Spilt reagent must not reach the electronics under two round covers on an instrument's roof. Design the seal that lies under each cover; both places take the same one, 6,000 a year.

Measured from the cover's axis and the flat roof: there is a hole 50.3 mm across, with a curb round it 52.7 mm across and 1.2 mm high. The cover's flat underside lies 2 mm above the roof, and two small screws hold it, so it can't press hard. Locating sockets in the roof begin 31 mm from the axis. At one of the two places a wall stands 30.8 mm from the axis, with a round of 1.2 mm radius at its foot, and the cover ends at 30.5.

The seal sees splashes of dilute acids and oxidisers at 5 to 40 °C, and no pressure. The covers come off at service.

With 2 mm of height and little clamping force, a solid rubber ring would lift the cover. Closed-cell EPDM foam closes the gap with a light load and doesn't soak up the spill.

The ring is 3 mm thick, so the cover squeezes it by a third. That also takes up unevenness in the two moulded faces. Its hole is 53 mm, which slips over the 52.7 mm curb with 0.15 mm to spare each side. The curb thus centres it, with no glue. The outside is 61 mm, the most that the cover still presses where it ends beside the wall, and it stays clear of the sockets. That leaves a sealing band 4 mm wide. Beside the wall the ring's outer 0.9 mm lies on the round at the wall's foot, which lifts its edge by 0.4 mm. The foam is squeezed there from 3 to 1.6 mm, by nearly half, which it can take over so short a stretch.

It is cut from sheet with a steel-rule die, a cheap tool for a plain ring.

CAD program (build123d, mm):

```python
"""Cap gasket."""

import math
from build123d import *

DRAFT = 1
GASKET_D, GASKET_HIGH = (53, 61), 3  # closed-cell EPDM foam, squeezed by a third
UP = (Align.CENTER, Align.CENTER, Align.MIN)
CUT = Mode.SUBTRACT


def lean(high, angle=DRAFT):
    return high * math.tan(math.radians(angle))


def peg(d, z0, z1, draft=0, mode=Mode.ADD):
    """A round post or hole, d across at z0, that narrows by draft toward z1."""
    radii = [d / 2, d / 2 - lean(abs(z1 - z0), draft)][:: 1 if z1 > z0 else -1]
    with Locations((0, 0, min(z0, z1))):
        if draft:
            Cone(*radii, abs(z1 - z0), align=UP, mode=mode)
        else:
            Cylinder(d / 2, abs(z1 - z0), align=UP, mode=mode)


def ring(inside, outside, high):
    with BuildPart() as part:
        peg(outside, 0, high)
        peg(inside, 0, high, mode=CUT)
    return part.part


result = ring(*GASKET_D, GASKET_HIGH)
```
